We need the barrel of the cylinder that folds the outer arm of a demolition machine. Distances are along the cylinder from its base pin.

A steel plug closes the base. It is 51.8 mm across, bevelled at its outer end, and fills 19 to 29 mm; it is welded in. The piston is for a 50 mm bore, 25 mm long, with 289 mm of stroke starting at the plug. Its first 6 mm are only 30 mm across, its last 3 mm taper by 2 mm a side, and its seal lies 11 to 17 mm along it. The cylinder head's inner face lies at 343 mm. The head enters 24 mm, seals on the 50 mm bore over its first 6.5 mm, and has a male M54 × 1.5 thread from 13 to 21 mm of its length. Oil fittings are welded on in one line, one near each end of the stroke.

Near the base the barrel lies between plates 62 mm apart. Relief pressure is 18 MPa. 100 a year.

Plug, fittings and pressure all point to weldable S355 tube, turned at both ends and honed. A 5 mm wall makes it 60 mm outside, which leaves 1 mm a side between the plates.

It runs from 19 to 367 mm. At the base, a step 52 mm across locates the plug, and a bevel outside it takes the weld. Here the wall is 4 mm, and hoop stress at relief is 127 MPa. The plain bore sees 100 MPa. Edges of the 5 mm oil holes may see 2.5 times that, so a pressure-cycling test should watch them. The holes lie at 33 and 340 mm, just inside the ends of the stroke, where the piston's narrow ends leave them open. In work its seal stays clear of both.

The honed bore continues to 350 mm, past the head's seal. Beyond it a cone leads the seals in. One only 2 mm long, up to the full 54 mm, would stand at 45 degrees and could shave them, so this one opens at 20 degrees, to 52.5 mm across at 353.5 mm. That is just wider than the 52.4 mm crests of the M54 thread, which the seals pass freely, and it leaves the thread 2.5 mm to run out before the head's begins at 356 mm. The piston's seal also crosses the hole at 340 mm on its way in. A sharp inner edge there could cut it, so that edge is rounded by 0.5 mm. The end load of 35.3 kN puts 66 MPa on the threaded wall.

CAD program (CadQuery, mm):

```python
"""Third cylinder barrel."""

import cadquery as cq

BORE, STROKE, FLOOR = 50, 289, 29
BARREL_WALL = 5
CAP_SEAT, CAP_STEP, CAP_BEVEL = 10, 1, 4  # the cap lies on a step in the barrel, and is welded all round on its end face
PISTON = 25
GLAND, GLAND_FLANGE, GLAND_THREAD = 30, 6, 13
SEAL_LEAD = (1.25, 3.5)  # wide and long: the 20 degree cone that leads the seals into the honed bore
PORT, PORT_IN = 5, 3  # oil hole, and its distance from the head; from the plug it is 1 more
PORT_ROUND = 0.5  # on the inner edge of the hole that the piston's seal crosses

gland_at = FLOOR + PISTON + STROKE
ports = FLOOR + PORT_IN + 1, gland_at - PORT_IN  # the oil hole near the plug, then the one near the head
gland_thread = BORE + 4

r, out, thread = BORE / 2, BORE / 2 + BARREL_WALL, gland_thread / 2
start, end, seat = FLOOR - CAP_SEAT, gland_at + GLAND - GLAND_FLANGE, BORE / 2 + CAP_STEP
honed, (wide, long) = end - GLAND_THREAD - 4, SEAL_LEAD
barrel_section = [(r, FLOOR), (seat, FLOOR), (seat, start + CAP_BEVEL), (seat + 1.5, start),
                  (out, start), (out, end), (thread, end), (thread, honed + long), (r + wide, honed + long), (r, honed)]

barrel = (
    cq.Workplane("XZ")
    .polyline([(-x, z) for x, z in barrel_section])  # begun opposite the oil holes, so that no seam runs through the rounded edge
    .close()
    .revolve(360, (0, 0, 0), (0, 1, 0))
)

oil_holes = (
    cq.Workplane("YZ")
    .pushPoints([(0, z) for z in ports])
    .circle(PORT / 2)
    .extrude(out + 1)  # to 1 outside the skin
)

head_port = max(ports)
result = (
    barrel.cut(oil_holes)
    .edges(cq.selectors.BoxSelector((r - 1, -PORT, head_port - PORT), (r + 1, PORT, head_port + PORT)))
    .fillet(PORT_ROUND)
)
```
